We need the fixed stop for the first axis of a robot arm. It stands on the cast base, and a dog on the turning part runs into it from either side.

Datum: the centre of the pocket's floor in the base. The pocket is 28.1 mm (radial) by 40.1 mm (along the dog's path) and 6 mm deep, with 3 mm corners. Two M10 threads, 22 mm deep, lie 9.5 mm either side of the centre along the path.

The dog carries a 28 mm round buffer, centred 49 mm above the datum. In a crash the dog bends at up to 30 kN, which acts about 45 mm up. The block must outlast it. Coolant and chips. 300 a year.

The dog is the part that may bend, so the block has to stay elastic at 30 kN. A plain piece of C45 bright bar, 28 x 40 mm, fills the pocket with 0.05 mm of play a side. Sawing, facing, drilling, and rounding the four long edges to suit the pocket's corners are left to do.

It is 56 mm high, which takes it 7 mm past the buffer's centre. The blow acts 39 mm above the pocket's mouth. With the two 11 mm holes taken off, the section modulus there is about 6,500 mm³, so the stress is 30,000 x 39 / 6,500 = 180 MPa, below the steel's yield.

Tipping about one edge is held by the screws, 29.5 and 10.5 mm from it. The farther one takes 30 x 45 x 29.5 / (29.5² + 10.5²) = 41 kN. Class 12.9 M10 screws stand about 56 kN. Their heads lie in 10 mm counterbores, flush with the top.

CAD program (build123d, mm):

```python
"""Stop block, drawn where it stands on the robot: the datum, the centre of the pocket's floor, is at (-263, 0, 164). X is radial, Y runs along the dog's path, Z is up."""

import math
from build123d import *

def polar(radius, angle):
    return radius * math.cos(math.radians(angle)), radius * math.sin(math.radians(angle))


def grid(xs, ys):
    return [(x, y) for x in xs for y in ys]


def box(x0, x1, y0, y1, r):
    """The corner circles of a rectangle with round corners."""
    return [(x1 - r, y0 + r, r), (x1 - r, y1 - r, r), (x0 + r, y1 - r, r), (x0 + r, y0 + r, r)]


CLEAR = {3: 3.4, 4: 4.5, 5: 5.5, 6: 6.6, 8: 9, 10: 11, 12: 13.5, 14: 15.5, 16: 18, 20: 22}
SINK = {3: 6.5, 4: 8.5, 5: 9.5, 6: 11.5, 8: 14.5, 10: 17.5, 12: 19.5, 14: 24.5, 16: 28}
BOX_TOP = 168
STOP_X, STOP_L, STOP_W, STOP_TOP = -263, 28, 40, 220
STOP_PAD = BOX_TOP + 2
STOP_SUNK = 6
STOP_PLAN, STOP_SCREWS = box(STOP_X - STOP_L / 2, STOP_X + STOP_L / 2, -STOP_W / 2, STOP_W / 2, 3), grid((STOP_X,), (-9.5, 9.5))


def top(z, x=0, y=0):
    return Plane((x, y, z), (1, 0, 0), (0, 0, 1))


ADD = Mode.ADD
CUT = Mode.SUBTRACT
MIDDLE = ((0, 0),)


def band(circles, inset=0):
    """The outline of a band drawn tight round circles (x, y, r), listed anticlockwise."""
    if len(circles) == 1:
        return Wire.make_circle(circles[0][2] - inset, top(0, *circles[0][:2]))
    pairs = list(zip(circles, [*circles[1:], circles[0]]))
    ways = [math.degrees(math.atan2(b[1] - a[1], b[0] - a[0]) - math.acos((a[2] - b[2]) / math.dist(a[:2], b[:2]))) for a, b in pairs]
    on = lambda c, way: Vector(*c[:2]) + Vector(*polar(c[2] - inset, way))
    edges = []
    for (a, b), before, after in zip(pairs, [ways[-1], *ways], ways):
        edges += [Edge.make_three_point_arc(on(a, before), on(a, before + (after - before) % 360 / 2), on(a, after)), Edge.make_line(on(a, after), on(b, after))]
    return Wire(edges)


def pad(plane, circles, *levels, edge=0, mode=ADD):
    """A boss or pocket with that outline between heights, each a number or (height, inset for draft); edge rounds the last rim."""
    levels = [v if isinstance(v, tuple) else (v, 0) for v in levels]
    if len(levels) == 2 and levels[0][1] == levels[1][1]:
        solid = Solid.extrude(Face(band(circles, levels[0][1])).moved(Pos(0, 0, levels[0][0])), (0, 0, levels[1][0] - levels[0][0]))
    else:
        solid = Solid.make_loft([band(circles, inset).moved(Pos(0, 0, z)) for z, inset in levels], ruled=True)
    if edge:
        solid = solid.fillet(edge, [e for e in solid.edges() if abs(e.center().Z - levels[-1][0]) < 1e-4])
    add(solid.moved(Location(plane)), mode=mode)


def turned(profile, plane=Plane.XY, points=MIDDLE, mode=ADD):
    """A profile of (radius, height) or (radius, height, fillet) revolved about the plane's normal at each point."""
    face = Face(Wire.make_polygon([(p[0], 0, p[1]) for p in profile]))
    for r, z, blend in (p for p in profile if len(p) == 3):
        face = face.fillet_2d(blend, [face.vertices().sort_by_distance((r, 0, z))[0]])
    solid = Solid.revolve(face, 360, Axis.Z)
    add([solid.moved(Location(plane) * Pos(x, y)) for x, y in points], mode=mode)


def sunk(plane, points, m, sink, depth, above=1):
    """Counterbored clearance holes."""
    turned([(0, above), (SINK[m] / 2, above), (SINK[m] / 2, -sink), (CLEAR[m] / 2, -sink), (CLEAR[m] / 2, -depth), (0, -depth)], plane, points, CUT)


with BuildPart() as block:
    pad(top(0), STOP_PLAN, STOP_PAD - STOP_SUNK, STOP_TOP)
    sunk(top(STOP_TOP), STOP_SCREWS, 10, 10, STOP_TOP - STOP_PAD + STOP_SUNK + 1)

result = block.part
```
